Please design the rear end piece of a servo motor. It closes the housing, carries the floating rear bearing and holds the encoder. Datum: the housing's rear end, z = 0, positive into the motor.

- Housing: bore 118; four M5 at radius 68, 30° and every 90°, 16 mm screws with 1.2 mm spring washers, entering 9.8; 3 mm dowel at radius 69.5, 329°. M8 bolts at radius 72.5 on the diagonals are driven past it.
- Bearing 20 × 47 × 14, from z = 17 to 3, with a wave washer 2.2 high at work and a 0.5 shim behind it. The shaft's tail is 17 across.
- Encoder: spring wings on two M3 at x = ±25, z = −9; it takes 0.5 mm of axial offset.
- Encoder cover: bore 68, seated at z = −5, four M4 at radius 44, 45°.
- Winding leads come down to z = 9.

The bearing carries 213 N across and 90 N along, at about 105 °C. IP65; 5,000 a year.

Bosses on both sides of a thin plate make this a die casting, in A380, turned from both sides where it fits its neighbours.

The plate is 5 mm thick at the rim, which gives the M5 screws their 9.8 mm of thread. Its outline has recessed corners, so the M8 bolts can be driven past it. Eight ribs tie the bearing boss to the register.

The bearing must slide, so its seat is 47.02. Hot aluminium opens that by about 0.04 more, and the ring could then creep round. A groove 49.5 across in the seat holds a 1.5 mm O-ring, squeezed by 17 %, which centres and grips the ring but lets it move lengthwise. The shaft hole is 19, clear of the 17 mm tail.

The two encoder bosses stand 4 mm out and are faced in the same chucking as the 68 register, so they are square to it. Both registers carry O-rings squeezed by 20 %. The bosses for the M4 threads rise inward to 8.5 mm, below the level of the leads.

The model, in CadQuery:

```python
"""Rear shield."""

import math
import cadquery as cq

FRAME = 130
HALF = FRAME / 2
BAND = 85  # width of the housing's four sides, between the corner recesses
BAND_R = 1.2
TIE_R, TIE_ANGLE = 68, 30  # the four screws at each end of the housing
DOWEL_R = 69.5
REAR_DOWEL_ANGLE = 329
DOWEL_FREE = 3.2
DRAFT_OUT, DRAFT_IN = 1.5, 3
STOCK = 0.6  # on faces that are machined
CAST_R = 1.2
THREAD = {3: (0.5, 2.5, 3.4), 4: (0.7, 3.3, 4.5), 5: (0.8, 4.2, 5.5), 6: (1, 5, 6.6)}
DRILL_POINT = 140
REAR_REGISTER_D = 118
COVER_REGISTER_D = 68
REGISTER_L, REGISTER_PLAY, REGISTER_WALL = 7, 0.08, 3.7
GLAND_W = 2.15
GLAND_DEEP = 1.2
GLAND_AT = 3.8
LEAD_IN = 0.8
FLANGE_T = 14
RIB_W = 3
REAR_BEARING = (20, 47, 14)
REAR_SEAT_D = REAR_BEARING[1] + 0.02
REAR_BEARING_Z = -143
CREEP_GROOVE_D = 49.5  # an O-ring in the rear seat, squeezed by 17 %, keeps the floating ring centred and from creeping round
WAVE_H = 2.2
WAVE_Z = REAR_BEARING_Z - REAR_BEARING[2] - WAVE_H
SHIM_T = 0.5
HOUSING_L = 146
REAR_Z = -FLANGE_T - HOUSING_L
SHIELD_T, SHIELD_EDGE_R = 5, 1.1
BOSS_D, SHIELD_HOLE, SHIELD_RIBS, SHIELD_RIB_H = 57, 19, 8, 5
COVER_SCREW_R = 44
WING_R = 25
WING_BOSS_H = 4


def lean(height, degrees):
    return abs(height) * math.tan(math.radians(degrees))


def polar(radius, degrees):
    return radius * math.cos(math.radians(degrees)), radius * math.sin(math.radians(degrees))


def four(radius, first):
    return [polar(radius, first + 90 * k) for k in range(4)]


def outline(corners):
    """A sketch from corners (x, y), or (x, y, radius) where one is rounded."""
    points = [c[:2] for c in corners]
    sketch = cq.Sketch().polygon([*points, points[0]])
    for x, y, radius in (c for c in corners if len(c) > 2):
        sketch = sketch.reset().vertices(cq.selectors.NearestToPointSelector((x, y, 0))).fillet(radius)
    return sketch.reset()


def turned(corners):
    """A body of revolution about z from corners (r, z)."""
    return cq.Workplane("XZ").placeSketch(outline(corners)).revolve(360, (0, 0), (0, 1))


def tapped(size, depth, drill_depth):
    """A blind thread with its tap drill, from z = 0 downward."""
    r = THREAD[size][1] / 2
    return turned([(0, 0), (size / 2, 0), (size / 2, -depth), (r, -depth), (r, -drill_depth),
                   (0, -drill_depth - lean(r, 90 - DRILL_POINT / 2))])


def boss(d, height, draft=DRAFT_IN):
    """A drafted boss that stands on z = 0."""
    return turned([(0, 0), (d / 2 + lean(height, draft), 0), (d / 2, height, 0.5), (0, height)])


def rib(start, end, floor, top):
    """A drafted rib along x with a round crest, filleted into the floor."""
    root, under = RIB_W / 2 + lean(top - floor, DRAFT_IN), floor + math.copysign(1, floor - top)
    half = [(RIB_W / 2, top, 1), (root, floor, CAST_R), (root + 2 * CAST_R, floor), (root + 2 * CAST_R, under)]
    profile = outline([*half, *[(-y, *rest) for y, *rest in half[::-1]]])
    return cq.Workplane("YZ", origin=(start, 0, 0)).placeSketch(profile).extrude(end - start)


def register(d, face, way):
    """The turned outside of a register, from its shoulder at z = face: O-ring groove and lead-in."""
    r, root = (d - REGISTER_PLAY) / 2, d / 2 - GLAND_DEEP
    steps = [(r, 0), (r, GLAND_AT - GLAND_W / 2), (root, GLAND_AT - GLAND_W / 2), (root, GLAND_AT + GLAND_W / 2), (r, GLAND_AT + GLAND_W / 2),
             (r, REGISTER_L - LEAD_IN), (r - LEAD_IN / 2, REGISTER_L)]
    return [(x, face + way * z) for x, z in steps]


def cross_outline(z=0, inset=0):
    """A quarter of the outline that housing, flange and shield share: four flat sides on a circle."""
    r, b = HALF - inset, BAND / 2 - inset
    c, m = math.sqrt(r**2 - b**2), r / math.sqrt(2)
    wire = (
        cq.Workplane("XY", origin=(0, 0, z))
        .lineTo(r, 0).lineTo(r, b).lineTo(c, b)
        .threePointArc((m, m), (b, c))
        .lineTo(b, r).lineTo(0, r)
        .close()
        .val()
    )
    return wire.fillet2D(BAND_R, [v for v in wire.Vertices() if min(v.X, v.Y) > 1])


def cross_plate(z0, z1, edge_r):
    """The drafted plate on that outline, with its edge at z1 rounded."""
    wires = [cross_outline(z0), cross_outline(z1, lean(z1 - z0, DRAFT_OUT))]
    quarter = cq.Workplane(obj=cq.Solid.makeLoft(wires, True)).faces("<Z").edges("not (<X or <Y)").fillet(edge_r)
    half = quarter.union(quarter.mirror("YZ"))
    return half.union(half.mirror("XZ"))


BOSS_H, WAVE_SEAT = REAR_BEARING_Z - REAR_Z, WAVE_Z - SHIM_T - REAR_Z
REAR_DOWEL = polar(DOWEL_R, REAR_DOWEL_ANGLE)
REAR_SEAT = [(REAR_SEAT_D / 2 + LEAD_IN / 2, BOSS_H), (REAR_SEAT_D / 2, BOSS_H - LEAD_IN), (REAR_SEAT_D / 2, WAVE_SEAT), (SHIELD_HOLE / 2, WAVE_SEAT)]
COVER_THREAD, COVER_DRILL, COVER_BOSS_D, COVER_BOSS_H = 8.5, 11, 9, 8.5
WING_THREAD, WING_DRILL, WING_BOSS_D = 6, 7.6, 7
WINGS = [(WING_R, 0), (-WING_R, 0)]
CREEP_AT = BOSS_H - REAR_BEARING[2] / 2


def shield_casting():
    top, back, boss_top = REGISTER_L + STOCK, -SHIELD_T - STOCK, BOSS_H + STOCK
    outer, inner, seat = REAR_REGISTER_D / 2 + STOCK, REAR_REGISTER_D / 2 - REGISTER_WALL, REAR_BEARING[1] / 2 - STOCK
    ring, ring_in, floor = COVER_REGISTER_D / 2 + STOCK, COVER_REGISTER_D / 2 - REGISTER_WALL, -1
    casting = (
        cross_plate(STOCK, -SHIELD_T, SHIELD_EDGE_R)
        .union(turned([(0, 0), (outer + lean(top, DRAFT_OUT), 0), (outer, top), (BOSS_D / 2 + 5, top), (BOSS_D / 2 + 5, boss_top), (0, boss_top)]))
        .union(turned([(0, -SHIELD_T), (ring + lean(top, DRAFT_OUT), -SHIELD_T), (ring, back - REGISTER_L), (0, back - REGISTER_L)]))
        .cut(turned([(BOSS_D / 2, boss_top), (BOSS_D / 2 + lean(boss_top - floor, DRAFT_IN), floor, CAST_R), (inner - lean(top - floor, DRAFT_IN), floor, CAST_R),
                     (inner, top), (inner, boss_top)]))
        .cut(turned([(0, boss_top), (seat, boss_top), (seat - lean(BOSS_H, DRAFT_IN), WAVE_SEAT + STOCK, CAST_R), (SHIELD_HOLE / 2 - STOCK, WAVE_SEAT + STOCK),
                     (SHIELD_HOLE / 2 - STOCK - lean(SHIELD_T + WAVE_SEAT, DRAFT_IN), -SHIELD_T), (ring_in - lean(top, DRAFT_IN), -SHIELD_T, CAST_R),
                     (ring_in, back - REGISTER_L), (0, back - REGISTER_L)]))
    )
    shield_rib = rib(BOSS_D / 2 - 1, inner + 1, floor, SHIELD_RIB_H)
    for k in range(SHIELD_RIBS):
        casting = casting.union(shield_rib.rotate((0, 0, 0), (0, 0, 1), k * 360 / SHIELD_RIBS))
    cover_boss = boss(COVER_BOSS_D, COVER_BOSS_H - floor + 1)
    for x, y in four(COVER_SCREW_R, 45):
        casting = casting.union(cover_boss.translate((x, y, floor - 1)))
    wing_boss = boss(WING_BOSS_D, WING_BOSS_H + STOCK + 1).rotate((0, 0, 0), (1, 0, 0), 180)
    for x, y in WINGS:
        casting = casting.union(wing_boss.translate((x, y, -SHIELD_T + 1)))
    return casting


clear, end = COVER_SCREW_R + COVER_BOSS_D, -SHIELD_T - REGISTER_L
shield = (
    shield_casting()
    .cut(turned([(FRAME, 0), *register(REAR_REGISTER_D, 0, 1), (clear, REGISTER_L), (clear, FRAME), (FRAME, FRAME)]))
    .cut(turned([(0, FRAME), (clear, FRAME), (clear, BOSS_H), *REAR_SEAT, (SHIELD_HOLE / 2, -FRAME), (0, -FRAME)]))
    .cut(turned([(clear, -SHIELD_T), *register(COVER_REGISTER_D, -SHIELD_T, -1), (0, end), (0, -FRAME), (clear, -FRAME)]))
    # the encoder's bosses are faced with the register
    .cut(cq.Workplane("XY", origin=(0, 0, -SHIELD_T - WING_BOSS_H)).circle(WING_R + WING_BOSS_D / 2 + STOCK).extrude(-REGISTER_L))
    .cut(cq.Workplane("XY").cylinder(GLAND_W, CREEP_GROOVE_D / 2).translate((0, 0, CREEP_AT)))
    .cut(cq.Workplane("XY").pushPoints(four(TIE_R, TIE_ANGLE)).circle(THREAD[5][2] / 2).extrude(FRAME, both=True))
    .cut(cq.Workplane("XY").pushPoints([REAR_DOWEL]).circle(DOWEL_FREE / 2).extrude(FRAME, both=True))
)
cover_hole = tapped(4, COVER_THREAD, COVER_DRILL).rotate((0, 0, 0), (1, 0, 0), 180)
for x, y in four(COVER_SCREW_R, 45):
    shield = shield.cut(cover_hole.translate((x, y, -SHIELD_T)))
wing_hole = tapped(3, WING_THREAD, WING_DRILL).rotate((0, 0, 0), (1, 0, 0), 180)
for x, y in WINGS:
    shield = shield.cut(wing_hole.translate((x, y, -SHIELD_T - WING_BOSS_H)))

result = shield
```
